With this button a householder pages through the readings of a wall-mounted electricity meter, 200,000 of which are built a year. It moves in a 15.4 mm hole in the front cover; measured from the cover's inner seat round that hole, the outer face is 3.9 mm forward, and the stem of a push switch, 3.5 mm across, ends 1.1 mm behind on the hole's axis. The switch closes after 0.25 mm at 1.6 N, stops the finger and returns the button. Behind the seat the room is 17 mm across and 2.1 mm deep, with the switch's stem reaching in; the button must not fall out, nor hold the switch closed when parts vary in size.

The switch supplies stop and return, so the button only has to pass on a finger's push and stay in its hole. It is moulded in flame-retardant polycarbonate, which also insulates the finger from the inside.

The body is 15 mm across and has 0.2 mm of play in the hole. It stands 0.5 mm proud of the outer face, so a full stroke of 0.25 mm never sinks it. A flange of 16.6 mm catches 0.6 mm behind the hole's edge.

When the button rests on the switch, the flange is 0.35 mm short of the seat. This float takes up the tolerances; without it, a slightly long button would keep the switch pressed. The flange is 1.2 mm thick and, pressed, still clears the room's end by 0.3 mm.

Behind, the body is hollow, with walls of about 1.5 mm and a 1.8 mm top, and a 3 mm pin in its centre meets the stem. A flat on the flange keeps the gate's scar off the surrounding wall.

The model, in OpenSCAD:

```openscad
// Scroll button, finger side up. z = 0 is the flange's front face, 0.35 mm behind the cover's seat when the button rests on the switch.
// FRONT (the button's top), BUTTON_SEAT and BOARD_Z are heights above the wall that the meter hangs on.

$fn = 96;

FRONT = 63;
DRAFT = 1;
PLAY = 0.2;
BUTTON_FLANGE = [16.6, 1.2];
BUTTON_D = 15;
BUTTON_SEAT = 58.6;
GATE_FLAT = 0.6;
BOARD_Z = 46.4;
BOARD_T = 1.6;
BOARD_TOP = BOARD_Z + BOARD_T;
SWITCH_H = 9.5;
BUTTON_FLOAT = 0.35;
BUTTON_Z = BUTTON_SEAT - BUTTON_FLOAT;

top = FRONT - BUTTON_Z;
rim = top - 0.5;
ceiling = top - 1.8;
post_end = BOARD_TOP + SWITCH_H - BUTTON_Z;
eps = 0.01;

// Radius left of a disc of diameter d after a height h at the given draft.
function drafted(d, h, draft = DRAFT) = d / 2 - h * tan(draft);

module profile() {
    polygon([
        // cap
        [0, top],
        [drafted(BUTTON_D - PLAY, top - rim, 65), top],
        [(BUTTON_D - PLAY) / 2, rim],
        [drafted(BUTTON_D, rim), rim],
        [BUTTON_D / 2, 0],
        // flange
        [BUTTON_FLANGE[0] / 2, 0],
        [BUTTON_FLANGE[0] / 2, -BUTTON_FLANGE[1]],
        // pocket
        [(BUTTON_D - 3) / 2, -BUTTON_FLANGE[1]],
        [drafted(BUTTON_D - 3, ceiling + BUTTON_FLANGE[1]), ceiling],
        // post that presses the switch
        [3 / 2, ceiling],
        [drafted(3, ceiling - post_end), post_end],
        [0, post_end]
    ]);
}

difference() {
    rotate_extrude() profile();
    // keeps the gate's scar off the wall round the flange
    translate([BUTTON_FLANGE[0] / 2, 0, -BUTTON_FLANGE[1] / 2])
        cube([2 * GATE_FLAT, BUTTON_D, BUTTON_FLANGE[1] + 2 * eps], center = true);
}
```
